In the turret of a classroom robot arm, this part holds the servo that turns the waist, and offers a place for the user's controller board. Measure from the waist axis, x positive to the rear.

- Servo: shaft on the axis, pointing down; case 40.3 × 20 mm, centred at x −10 mm. The shaft side of its ears faces down and has a rib 1.4 mm wide, 1 mm high and 49.5 mm long overall. Ear holes: 4.4 mm, on 48 × 10 mm.
- Supports: four standoffs tapped M3, 27 mm from the axis at ±22° and ±145°.
- Board: up to 40 × 35 mm, behind the servo.
- Moving arm parts pass beside it, outside y ±25.5 mm. A crossbar of the arm also swings over the shelf, 34 mm above it at its lowest.
- Torque: 1.08 N m when jammed.
- Students change the servo often; loose small parts are unwelcome.
- 1,500 a year.

Servo and board can share one level, so one flat plate does both jobs without a joint: 2 mm 6061-T6, laser-cut.

The servo drops in from above through a 41 × 20.5 mm window and rests on its ears. A slot 50.5 × 2 mm runs past both ends of the window and takes the ears' ribs, which would otherwise hold the ears off the plate. The ear holes meet four M4 threads in the plate, so no nuts can get lost. In 2 mm they hold 2.9 turns, enough for 1.08/(4 × 0.0245) = 11 N each.

Round the servo the plate is 40 mm wide. Behind x 22 mm it widens to a shelf of 46 × 44 mm, which stays 3.5 mm inside the moving arm on each side. Behind the heads of the two rear standoff screws, 40 mm of length remains for the board. With its plugs it must stay below the arm's crossbar, 34 mm above the shelf. Four holes on 30.5 × 23 mm and four slots give places to fasten it.

The model, in build123d:

```python
"""Deck and shelf. Carries the waist servo upside down, and behind it the shelf for the buyer's control board."""

from math import cos, radians, sin
from build123d import *

SHEET = 2
SLOT_R = 1
M4 = 4
M3_CLEAR = 3.4
SHAFT_OFFSET = 10  # from the middle of the case toward the lead
EAR_PITCH = (48, 10)
SERVO_WINDOW, SERVO_WINDOW_R = (41, 20.5), 0.8  # standard-size servo bay
RIB_NOTCH = (50.5, 2)  # clears the ribs on the shaft side of the ears
BOOT_D = 4
BOOT_NOTCH_W, BOOT_NOTCH_END = BOOT_D, 16.4  # for a servo that goes in bottom first, lead and its rubber boot included; not cut in this plate
BOOT_MOUTH_W, BOOT_MOUTH_END = 7.2, 12.6  # the same notch's wider mouth, for the root of the boot
POST_R = 27
POST_ANGLES = (22, -22, 145, -145)
DECK_HALF = [(-40, 16), (-36, 20), (22, 20), (22, 22), (65, 22), (68, 19)]
SHELF_HOLES = [((34, 11.5), 2.2), ((64.5, 11.5), 3)]
SHELF_SLOTS = [((53.5, 18), (19, 2.5)), ((53.5, -18), (19, 2.5)), ((53.5, 0), (22, 10)), ((33.5, 0), (9, 3))]


def polar(radius, angle, centre=(0, 0)):
    return (centre[0] + radius * cos(radians(angle)), centre[1] + radius * sin(radians(angle)))


def both_sides(half):
    """An outline from its half at +y, anticlockwise."""
    return [(x, -y) for x, y in half] + half[::-1]


def corners(pitch, centre=(0, 0)):
    return [(centre[0] + i * pitch[0] / 2, centre[1] + j * pitch[1] / 2) for i in (-1, 1) for j in (-1, 1)]


CASE_MIDDLE = (-SHAFT_OFFSET, 0)
EAR_HOLES = corners(EAR_PITCH, CASE_MIDDLE)
POSTS = [polar(POST_R, angle) for angle in POST_ANGLES]


def boot_notch(end):
    """At the lead end of the window of a servo whose shaft is at the origin."""
    mouth = SERVO_WINDOW[0] / 2 - SHAFT_OFFSET
    with BuildSketch(mode=Mode.PRIVATE) as notch:
        Polygon(*both_sides([(0, BOOT_MOUTH_W / 2), (mouth, BOOT_MOUTH_W / 2), (BOOT_MOUTH_END, BOOT_NOTCH_W / 2),
                             (end, BOOT_NOTCH_W / 2)]), align=None)
        fillet(notch.vertices().group_by(Axis.X)[-1], SLOT_R)
    return notch.sketch


def servo_bay(bottom_first=False):
    """Window and four M4 threads for a standard-size servo whose shaft is at the origin."""
    with BuildSketch(mode=Mode.PRIVATE) as bay:
        with Locations(CASE_MIDDLE):
            RectangleRounded(*SERVO_WINDOW, SERVO_WINDOW_R)
        if bottom_first:
            add(boot_notch(BOOT_NOTCH_END))
        else:
            with Locations(CASE_MIDDLE):
                SlotOverall(*RIB_NOTCH)
        with Locations(*EAR_HOLES):
            Circle(M4 / 2)
    return bay.sketch


with BuildPart() as deck:
    with BuildSketch() as outline:
        Polygon(*both_sides(DECK_HALF), align=None)
        fillet(outline.vertices(), SERVO_WINDOW_R)
        add(servo_bay(), mode=Mode.SUBTRACT)
        for at, size in SHELF_SLOTS:
            with Locations(at):
                RectangleRounded(*size, SLOT_R, mode=Mode.SUBTRACT)
    extrude(amount=SHEET)
    with Locations(*POSTS):
        Hole(M3_CLEAR / 2)
    for at, diameter in SHELF_HOLES:
        with Locations(*both_sides([at])):
            Hole(diameter / 2)

result = deck.part
```
